The straight part of a robot's forearm joins two aluminium end pieces whose shoulders are 601 mm apart. From each shoulder a sleeve of 78.8 mm diameter reaches 60 mm inward, to be bonded, with four 6 mm dowels round it at 30 mm from the shoulder. The joints at both ends are 96 mm in diameter, and the forearm shouldn't be thicker than they are; wires run inside, through the sleeves' 68 mm bore. The elbow behind it can load the forearm with 335 N m at rest and 802 N m in a hard stop, and the wrist carries 25 kg. Every gram here is lifted by the shoulder. 200 a year.

The brief wants bending stiffness at low weight, which a thin round tube gives best. Drawn 6061-T6 tube of 85 x 3.5 mm weighs about 1.5 kg at 601 mm length. Under 25 kg at its end it bends 245 x 601³ / (3 x 69,000 x 745,000) = 0.345 mm.

Drawn tube isn't accurate enough inside for a bond, so both ends are bored to 79 mm, 61 mm deep. That leaves a glue gap of 0.1 mm a side. The weakest section is the last millimetre of this bore, beyond the sleeve's end, with a 3 mm wall: 802,000 / 15,300 = 52 N/mm² in a hard stop.

Four 6.1 mm holes at each end take the dowels. One jig drills both rings, so the dowels set the two end pieces in line while the glue cures, and back the bond up later. A 0.5 mm chamfer leads the sleeves in.

The part in CadQuery (millimetres):

```python
"""Forearm tube."""

import cadquery as cq

FOREARM = 805
GAP = 1  # between each end of the tube and the mouth beside it, as between two housings that turn on each other
DOWEL_PLAY = 0.1  # on the diameter of the tube's holes; the dowels are pressed into the sleeves
LEAD = 0.5  # lead-in chamfers
WRIST_BRANCH = 67  # barrel's axis to the branch's mouth
FORE_TUBE_D = 85
FORE_TUBE_WALL = 3.5
TUBE_LAP, LAP_PIN = 60, (6, 8)
FORE_SEAT = 79
BEND_REACH = 135
FORE_TUBE_L = FOREARM - BEND_REACH - WRIST_BRANCH - 2 * GAP


def tube_pins(outside, length):
    """Four dowels in each lap set the link's two axes parallel while the glue cures, and back the bond up."""
    across = (
        cq.Workplane("YZ")
        .pushPoints([(0, TUBE_LAP / 2), (0, length - TUBE_LAP / 2)])
        .circle((LAP_PIN[0] + DOWEL_PLAY) / 2)
        .extrude(outside, both=True)
    )
    return [across.rotate((0, 0, 0), (0, 0, 1), angle) for angle in (45, 135)]


outside = FORE_TUBE_D
wall = FORE_TUBE_WALL
seat = FORE_SEAT
length = FORE_TUBE_L

bore, lap = outside - 2 * wall, TUBE_LAP + 1
tube = (
    cq.Workplane("XZ")
    .polyline([
        (seat / 2 + LEAD, 0),
        (outside / 2, 0),
        (outside / 2, length),
        (seat / 2 + LEAD, length),
        (seat / 2, length - LEAD),
        (seat / 2, length - lap),
        (bore / 2, length - lap),
        (bore / 2, lap),
        (seat / 2, lap),
        (seat / 2, LEAD),
    ])
    .close()
    .revolve(360, (0, 0, 0), (0, 1, 0))
)
for pins in tube_pins(outside, length):
    tube = tube.cut(pins)

result = tube
```
